Each of a robot's four wheel units has two 3 mm side plates that six spacers hold exactly 14 mm apart, so 24 are needed a year. M3 screws come in from both sides, 5 mm deep, and at two of the six the inner screw goes 7 mm deep and also holds a swing stop, which can pull on it with 1 kN. Gear tips pass 4.8 mm from the spacer's axis, and the outer plate comes off for repairs.

All 24 are alike, so that none can be mixed up: a plain turned aluminium cylinder, 14 mm long and 6 mm in diameter, which clears the gear tips by 1.8 mm.

An M3 thread runs right through. It takes 7 mm of screw from one end and 5 mm from the other, with 2 mm left between them. The stop's pull of 1 kN acts on a thread cylinder of π × 3 × 7 = 66 mm², which is about 15 MPa, so aluminium holds it without a steel insert.

Length is the one size that counts, because six spacers of unequal length would tilt the plates and their bearings. Both ends are faced on the lathe and get a 0.3 mm chamfer, so that no burr lifts the plate.

CAD program (build123d, mm):

```python
"""Pod spacer."""

from build123d import *

EDGE = 0.3  # chamfer round the outside of both ends
POD_GAP = 14
SPACER_D = 6
BASE = (Align.CENTER, Align.CENTER, Align.MIN)


def rims(part, diameter, z=None):
    """The round edges of that diameter, at height z if given."""
    return [e for e in part.edges().filter_by(GeomType.CIRCLE) if abs(2 * e.radius - diameter) < 1e-4 and (z is None or abs(e.arc_center.Z - z) < 1e-4)]


with BuildPart() as spacer:
    Cylinder(SPACER_D / 2, POD_GAP, align=BASE)
    chamfer(rims(spacer, SPACER_D), EDGE)
    Hole(1.5)

result = spacer.part
```
